Hanging leads and hoses can hook into the lower front corner of a robot's right shoulder motor and drag against the terminal box beneath it. A guard is to close off that corner next to the mounting flange.

Take the lower front flange screw, an M12, as datum, on the face where its head bears. "Out" is along the motor, away from the flange. The motor's front side is 24 ahead of the screw and its underside 24 below. Behind the flange the body's corner is notched for the screw, 36 x 36 from those two sides, with a 5 mm inner radius. The notch runs out for 236. The terminal box starts 92 out, under the motor. A lifting eye stands on the front side, 159 out and 24 above the screw; its foot is 20 across.

The guard may use this screw, which can spare 3 mm of its length; no other holes may be made in the motor. It takes only knocks and the drag of a lead. We need 100 a year.

With one screw to hang on and 3 mm of grip to spare, this is a bent bracket. I cut it by laser from 3 mm mild steel S235 and bend it twice, each with a 3 mm inner radius.

The foot is 20 wide and reaches 10 behind the screw, so it fits in the notch, whose walls are 12 away. Its hole is 13.5. The first bend turns the plate outwards along the motor, 1.5 clear of the front side.

This leg ends 134 out, past the start of the terminal box and 15 short of the lifting eye's foot. It reaches from 50 above the screw to 12 below, and so covers most of the notch's height. There the second bend turns a 22 mm lip inwards at 45°, under the corner, so that a lead slides off instead of catching on an edge.

The leg keeps the foot's narrow width for its first 16 mm. The second bend lies outside that width, so the two bend lines never cross.

CAD program (build123d, mm):

```python
"""Right lead guard. Its origin is on the screw's axis, on the flange's face under the foot; x points ahead, y up and z out."""

import math
from typing import NamedTuple
from build123d import *

REAMER_ROOM = 0.5            # drilled beyond a reamed hole
PITCH = {3: 0.5, 4: 0.7, 5: 0.8, 6: 1, 8: 1.25, 10: 1.5, 12: 1.75, 16: 2, 20: 2.5}
FINE_PITCH = 1.5             # of fine threads
TAP_DRILL = {3: 2.5, 4: 3.3, 5: 4.2, 6: 5, 8: 6.8, 10: 8.5, 12: 10.2, 16: 14, 20: 17.5}
CLEARANCE = {3: 3.4, 4: 4.5, 5: 5.5, 6: 6.6, 8: 9, 10: 11, 12: 13.5, 16: 17.5}
COUNTERBORE = {5: 10, 6: 11, 8: 15, 10: 18, 12: 20, 16: 26}
COUNTERSINK = 2.24           # ISO 10642 head, times the thread
X = Vector(1, 0, 0)
Z = Vector(0, 0, 1)


def frame(at, out, x=None):
    """A place whose z points along out."""
    return Location(Plane(origin=at, x_dir=x or (Z if abs(out.X) > 0.99 else X), z_dir=out))


def point(place, *p):
    return (place * Location(Vector(*p))).position


def heading(place, way):
    return point(place, way) - place.position


def polar(r, angle, z=0):
    return Vector(r * math.cos(math.radians(angle)), r * math.sin(math.radians(angle)), z)


def ring(circle, count, z=0, start=0):
    """Even spots on a bolt circle."""
    return [polar(circle / 2, start + 360 * k / count, z) for k in range(count)]


def outline(corners):
    """A face through corners (u, v) or (u, v, radius)."""
    spots, runs = [Vector(c[0], c[1]) for c in corners], []
    for k, c in enumerate(corners):
        p = spots[k]
        if len(c) < 3:
            runs.append([p])
            continue
        a, b = (spots[k - 1] - p).normalized(), (spots[(k + 1) % len(spots)] - p).normalized()
        half = math.acos(a.dot(b)) / 2
        leg, crown = c[2] / math.tan(half), c[2] / math.sin(half) - c[2]
        runs.append([p + a * leg, p + (a + b).normalized() * crown, p + b * leg])
    edges = []
    for run, following in zip(runs, runs[1:] + runs[:1]):
        edges += [Edge.make_three_point_arc(*run)] if len(run) == 3 else []
        edges.append(Edge.make_line(run[-1], following[0]))
    face = Face(Wire(edges))
    return face if face.normal_at().Z > 0 else -face


def slab(face, low, high, place=Location(), edge=0, ends=(0, -1)):
    """The face drawn out along the z of place, with the edges of its ends rounded."""
    with BuildPart() as part:
        extrude(Pos(0, 0, low) * face, high - low, dir=Z)
        if edge:
            fillet([e for end in ends for e in part.edges().group_by(Axis.Z)[end]], edge)
    return place * part.part


def across(face, y0, y1, edge=0, ends=(0, -1)):
    """A side outline (x, z) drawn out from y0 to y1; end 0 is the one at y1."""
    return slab(face, -max(y0, y1), -min(y0, y1), Location(Plane.XZ), edge, ends)


def turned(profile, place=Location()):
    """A profile of (r, z) or (r, z, fillet) revolved about the z of place."""
    with BuildPart() as part:
        revolve(Plane.XZ * outline(profile), Axis.Z)
    return place * part.part


class Holes(NamedTuple):
    """Like holes, drilled from spots along way. A counterbore rises behind the spot."""
    spots: list
    way: Vector
    d: float
    depth: float
    thread: float = 0        # tapped so deep
    counterbore: tuple = ()  # diameter, height
    countersink: float = 0
    through: bool = False
    reamed: bool = False
    fine: bool = False

    @property
    def pitch(self):
        return FINE_PITCH if self.fine else PITCH[self.d]

    @property
    def tap_drill(self):
        return self.d - FINE_PITCH if self.fine else TAP_DRILL[self.d]

    def solids(self):
        r = self.d / 2
        if self.thread and not self.through:
            core = self.tap_drill / 2
            wall = [(r, 0), (r, -self.thread), (core, -self.thread), (core, -self.depth)]
        elif self.reamed and not self.through:
            wall = [(r, 0), (r, -self.depth), (r - 0.1, -self.depth), (r - 0.1, -self.depth - REAMER_ROOM)]
        else:
            wall = [(r, 0), (r, -self.depth)]
        if self.countersink:
            mouth = [(0, 1), (self.countersink / 2, 1), (self.countersink / 2, 0), (r, r - self.countersink / 2)]
        elif self.counterbore:
            mouth = [(0, self.counterbore[1]), (self.counterbore[0] / 2, self.counterbore[1]), (self.counterbore[0] / 2, 0), (r, 0)]
        else:
            mouth = [(0, 1), (r, 1)]
        cutter = turned(mouth + wall[1:] + [(0, wall[-1][1])])
        return [place * cutter for place in self.places()]

    def places(self):
        return [frame(p, -self.way, Plane(p, z_dir=self.way).x_dir) for p in self.spots]

    def listed(self):
        return [{"male": False, "d": self.d, "pitch": self.pitch, "from": p, "to": p + self.way * self.thread} for p in self.spots]


def tapped(spots, way, d, length, wall=0):
    """Tapped holes for screws that go in by length; through, if the wall is given."""
    if wall:
        return Holes(spots, way, d, wall + 1, wall, through=True)
    return Holes(spots, way, d, length + 5 * PITCH[d], length + 2 * PITCH[d])


class Screws(NamedTuple):
    """Like screws. Their heads bear at spots, and they pass through grip before their thread holds."""
    d: int
    length: int
    grip: float
    spots: list
    way: Vector = -Z
    sunk: float = 0          # height of the counterbore
    flush: bool = False      # countersunk

    def at(self, place):
        return self._replace(spots=[point(place, p) for p in self.spots], way=heading(place, self.way))

    def holes(self, depth=None):
        return Holes(self.spots, self.way, CLEARANCE[self.d], (depth or self.grip) + 1, through=True,
                     counterbore=(COUNTERBORE[self.d], self.sunk) if self.sunk else (), countersink=COUNTERSINK * self.d * self.flush)

    def threads(self, wall=0):
        return tapped([p + self.way * self.grip for p in self.spots], self.way, self.d, self.length - self.grip, wall)

    @property
    def name(self):
        return f"{'Flush screw' if self.flush else 'Screw'} M{self.d}x{self.length}"


class Motor(NamedTuple):
    """An AC servo. Its flange is at z = 0, the shaft points to +z, and the plug and key lie on +x."""
    side: float
    length: float
    flange: float
    notch: float             # corner relief for the screws
    pilot: float
    circle: float
    screw: int
    shaft: float
    shaft_length: float
    key: tuple               # width, height, length, depth in the shaft
    cap: tuple               # encoder cap: diameter, length

    def screws(self, length):
        return Screws(self.screw, length, self.flange, ring(self.circle, 4, -self.flange, 45), Z)

    @property
    def key_z(self):
        return self.shaft_length - 3 - self.key[2] / 2

    @property
    def key_top(self):
        return self.shaft / 2 - self.key[3] + self.key[1]

    @property
    def key_place(self):
        return frame((self.shaft / 2 - self.key[3], 0, self.key_z), X, Z)

    @property
    def encoder_plug(self):
        return Vector(self.side / 2 + 42, 0, -self.length - 18)

    def keyway(self, low, high):
        """DIN 6885 keyway in a hub."""
        return Pos(0, -self.key[0] / 2, low) * Solid.make_box(self.key_top + 0.3, self.key[0], high - low)


MAIN = Motor(180, 256, 20, 31, 114.3, 200, 12, 42, 113, (12, 8, 60, 5), (96, 44))
LARGE = Motor(200, 256, 20, 36, 180, 215, 12, 42, 113, MAIN.key, MAIN.cap)
GUARD_THICK, GUARD_RADIUS, GUARD_OFFSET, GUARD_LENGTH, GUARD_FOOT = 3, 3, 25.5, 134, 20
GUARD_NECK = 16              # the foot's width runs so far up the leg
GUARD_ABOVE, GUARD_BELOW, GUARD_LIP, GUARD_LIP_ANGLE = 50, 12, 22, 45          # from the screw to the upper edge and to the bend of the lip, which turns in under the motor
side = 1

t, r, x, down = GUARD_THICK, GUARD_RADIUS, GUARD_OFFSET, -side
centre, out, along = Vector(x - r, down * GUARD_BELOW), polar(1, down * GUARD_LIP_ANGLE), polar(GUARD_LIP, down * (90 + GUARD_LIP_ANGLE))
with BuildPart() as part:
    add(across(outline([(-GUARD_FOOT / 2, 0), (x + t, 0, r + t), (x + t, GUARD_NECK), (x, GUARD_NECK), (x, t, r), (-GUARD_FOOT / 2, t)]), -GUARD_FOOT / 2, GUARD_FOOT / 2))
    with BuildSketch(Plane.XY.offset(GUARD_NECK)):
        with BuildLine():
            Polyline(centre + X * r, (x, -down * GUARD_ABOVE), (x + t, -down * GUARD_ABOVE), centre + X * (r + t))
            Polyline(centre + out * r, centre + out * r + along, centre + out * (r + t) + along, centre + out * (r + t))
            for radius in (r, r + t):
                CenterArc(centre, radius, 0, down * GUARD_LIP_ANGLE)
        make_face()
    extrude(amount=GUARD_LENGTH - GUARD_NECK, dir=Z)
    Cylinder(CLEARANCE[LARGE.screw] / 2, 4 * t, mode=Mode.SUBTRACT)

result = part.part
```
